A steel hook reaches round the edge of a beam flange and is dragged along the beam all day by a worker's lanyard. This part keeps steel off the paint and lets the hook glide.

Datum: 2.5 mm inside the back wall of the hook's throat, level with the axis of the bar above it; "in" is toward the beam.

- Hook: 31 mm wide, front at 29 in, lowest edge 72 down. Its throat faces lie 17 and 56 down and open by 0.6° each. The upper front corner is bevelled from 23 in; the throat's floor ends at 25.5 in. The hook's side edges, also along the throat, are rounded to 0.8 mm and the throat's two back corners to 3.5 mm.
- Flanges up to 32 mm thick must still enter, with 1 mm to spare.
- Two M5 screws cross the hook, at 11.5 out, 19 down and at 17 in, 63 down. A loose 8 mm sleeve round the upper one must be kept from sliding out.
- It goes on from the throat side.
- It may crush in a fall; the steel then holds.
- Sun, frost and grit. 20,000 a year.

Sliding on paint, sunlight and frost point to UV-stabilised HDPE, and 20,000 a year pays for a mould. One moulding does the whole job: two C-shaped side plates joined by a liner through the throat.

The liner is 2.5 mm thick, which leaves 39 − 5 = 34 mm for a 32 mm flange. It follows the throat's 0.6° flare, which is also its draft. The pad is 41 mm wide, so the side plates are 5 mm thick at the front. The room between them widens toward the back by the same draft, so it is tight on the hook only at the front and pushes on easily.

The 5.5 mm screw holes are smaller than the 8 mm sleeve, so the plates cover its ends. The upper part stops at 21.5 mm, short of the hook's bevel, and leaves that free to ride onto the flange. The pad's lower front edge there hangs about 2.5 mm below the steel; left square, it would butt against the flange until the hook was lifted by hand. So it has a 45° bevel of its own, 3 mm high, across the pad's whole width. That starts 3 − 2.5 = 0.5 mm above the steel's throat face and leaves no step to catch the flange. Outer edges are rounded to 2 mm and the upper and lower back corners to 19 mm. The liner meets the plates with a 0.7 mm radius.

The model, in FreeCAD:

```python
"""Wear pad."""

from math import radians, tan
import FreeCAD as App
import Part
from FreeCAD import Vector

THROAT_TOP, THROAT_H, THROAT_R = -19.5, 34, 1  # takes rolled flanges to 32 thick
LINER, DRAFT = 2.5, 0.6  # the pad's wall in the throat
HOOK_W = 31
HOOK_FRONT = 29
HOOK_BOTTOM = -72
FLOOR_FRONT = 25.5
PIVOT, LOWER_SCREW = (-11.5, -19), (17, -63)
SCREW_HOLE = 5.5
PAD_W, PAD_EDGE_R = 41, 2
PAD_ROOT_R = 0.7  # where liner and side plates meet
PAD_BACK, PAD_NOSE, PAD_BACK_R, PAD_FRONT_R = -21, 21.5, 19, 6
PAD_BEVEL = 3  # under the nose, at 45 degrees; higher than the liner is thick, so that no step is left


def side_prism(points, width):
    """A prism from its (y, z) corners, centred across the part."""
    corners = [Vector(-width / 2, y, z) for y, z in points]
    return Part.Face(Part.makePolygon(corners + corners[:1])).extrude(Vector(width, 0, 0))


def cross_edges(solid, points):
    """The edges that run across the part at these (y, z) corners."""
    middles = [Vector(0, y, z) for y, z in points]
    return [e for e in solid.Edges if any((e.CenterOfMass - m).Length < 1e-4 for m in middles)]


def throat(wall, front):
    """The throat from the side, grown by a wall; it opens by the draft."""
    flare = (front + wall) * tan(radians(DRAFT))
    top, bottom = THROAT_TOP + wall, THROAT_TOP - THROAT_H - wall
    solid = side_prism([(-wall, top), (-wall, bottom), (front, bottom - flare), (front, top + flare)], 2 * PAD_W)
    return solid.makeFillet(THROAT_R + wall, cross_edges(solid, [(-wall, top), (-wall, bottom)]))


def hook_room(length):
    """The room between the pad's side plates, from above: tight on the hook at the front, and opening backward by the draft."""
    front = HOOK_W / 2
    back = front + length * tan(radians(DRAFT))
    corners = [
        Vector(-back, HOOK_FRONT - length, 0), Vector(back, HOOK_FRONT - length, 0),
        Vector(front, HOOK_FRONT, 0), Vector(-front, HOOK_FRONT, 0),
    ]
    return Part.Face(Part.makePolygon(corners + corners[:1])).extrude(Vector(0, 0, HOOK_BOTTOM))


pad = side_prism([
    (PAD_BACK, 0), (PAD_BACK, HOOK_BOTTOM), (HOOK_FRONT, HOOK_BOTTOM), (HOOK_FRONT, THROAT_TOP - THROAT_H + LINER),
    (PAD_NOSE, THROAT_TOP - LINER), (PAD_NOSE, 0),
], PAD_W)
pad = pad.makeFillet(PAD_BACK_R, cross_edges(pad, [(PAD_BACK, 0), (PAD_BACK, HOOK_BOTTOM)]))
pad = pad.makeFillet(PAD_FRONT_R, cross_edges(pad, [(PAD_NOSE, 0), (HOOK_FRONT, HOOK_BOTTOM)]))
side_edges = [e for e in pad.Edges if abs(abs(e.CenterOfMass.x) - PAD_W / 2) < 1e-4]
pad = pad.makeFillet(PAD_EDGE_R, side_edges)

# for the hook, all round the liner
room = hook_room(HOOK_FRONT - PAD_BACK).cut(throat(LINER, FLOOR_FRONT)).removeSplitter()
root_edges = []
for edge in room.Edges:
    middle = edge.CenterOfMass
    if (
        abs(middle.x) > 1
        and PAD_BACK + 1 < middle.y < HOOK_FRONT - 1
        and HOOK_BOTTOM + 1 < middle.z < -1
    ):
        root_edges.append(edge)
room = room.makeFillet(PAD_ROOT_R, root_edges)

screw_holes = [
    Part.makeCylinder(SCREW_HOLE / 2, 2 * PAD_W, Vector(-PAD_W, y, z), Vector(1, 0, 0))
    for y, z in (PIVOT, LOWER_SCREW)
]

# the flange rides from the hook's bevel onto this one
nose_foot = THROAT_TOP + PAD_NOSE * tan(radians(DRAFT))
bevel = side_prism([
    (PAD_NOSE - 2 * PAD_BEVEL, nose_foot - PAD_BEVEL),
    (PAD_NOSE + PAD_BEVEL, nose_foot + 2 * PAD_BEVEL),
    (PAD_NOSE + PAD_BEVEL, nose_foot - PAD_BEVEL),
], 2 * PAD_W)

result = pad.cut(room).cut(throat(0, HOOK_FRONT)).cut(bevel)
for hole in screw_holes:
    result = result.cut(hole)
result = result.removeSplitter()
Part.show(result)
```
